This blade belongs to a friction brake that holds a lifting arm. Four of them hang side by side from two M6 bolts, 72 mm apart, which clamp them with 1.6 mm washers between, and reach down between five linings, each 1.6 mm thick. Linings and blades together may be 13 mm thick.

Measure from midway between the bolts. With the arm level, the linings' top edge lies 43.5 mm below and is 24 mm long; from there their sides slope down to 70.5 mm below at 47 mm either side. Posts of 14 mm stand at 36 mm either side, 79.5 mm below. The link that carries the bolts has a flat roof, 6.5 mm above them. As the arm moves, linings and posts swing on a radius of 65 mm, by 33 degrees one way and 30 the other, so they also rise by up to 10.5 mm.

The brake clamps with 1,250 N at a friction of 0.35. When it opens, all the faces share 0.3 mm. We need 1,800 a year.

With 0.3 mm shared by eight faces, the blade must be flat and free to settle between its linings. I cut it from 1 mm spring strip, hard rolled 301: stiff in its plane, soft across it. Four blades and five linings make 12 mm.

Each blade holds 2 x 1,250 x 0.35 = 875 N, with the arm level about 51 mm below the bolts. The couple puts some 620 N on each bolt, and with half the direct force that makes 760 N. At 33 degrees it is worse: the force slopes with the swing, and its lever grows to 53 mm. On one bolt the couple's 650 N and 240 N of the direct force add up, and with 370 N across them that makes 960 N. On 1 mm of thickness and a 6 mm bolt the pressure is about 160 MPa, far below the yield of hard 301.

The lowest point is 59 mm below the bolts. That overlaps the linings by 16 mm when the arm is level, and still passes the risen posts by 2.9 mm. The blade is 92 mm wide, with 6.6 mm holes. Its top edge lies 6 mm above the bolts, 0.5 mm under the link's roof. Its lower edge is a shallow vee. Laser cutting suits the number, and tumbling takes off the burr, which would score the linings.

CAD program (CadQuery, mm):

```python
"""Brake blade. z points up and y through its thickness. The bolts lie at z = 2.5, so the point midway between them is 2.5 above the origin."""

import cadquery as cq

CLEAR = {3: 3.4, 4: 4.5, 5: 5.5, 6: 6.6, 8: 9, 10: 11}
BLADE_T = 1
MAGNET_HALF = 46
BRAKE_BLADE = [(-MAGNET_HALF, -46), (0, -59), (MAGNET_HALF, -46), (MAGNET_HALF, 8.5), (-MAGNET_HALF, 8.5)]
BLADE_BOLTS = [(-36, 2.5), (36, 2.5)]

bolt_holes = cq.Workplane("XZ").pushPoints(BLADE_BOLTS).circle(CLEAR[6] / 2).extrude(-BLADE_T)

blade = (
    cq.Workplane("XZ")
    .polyline(BRAKE_BLADE)
    .close()
    .extrude(-BLADE_T)
    .edges("|Y and (not <Z) and (not >Z)")
    .fillet(4)
    .edges("|Y and >Z")
    .fillet(3)
    .edges("|Y and <Z")
    .fillet(60)
    .cut(bolt_holes)
)

result = blade
```
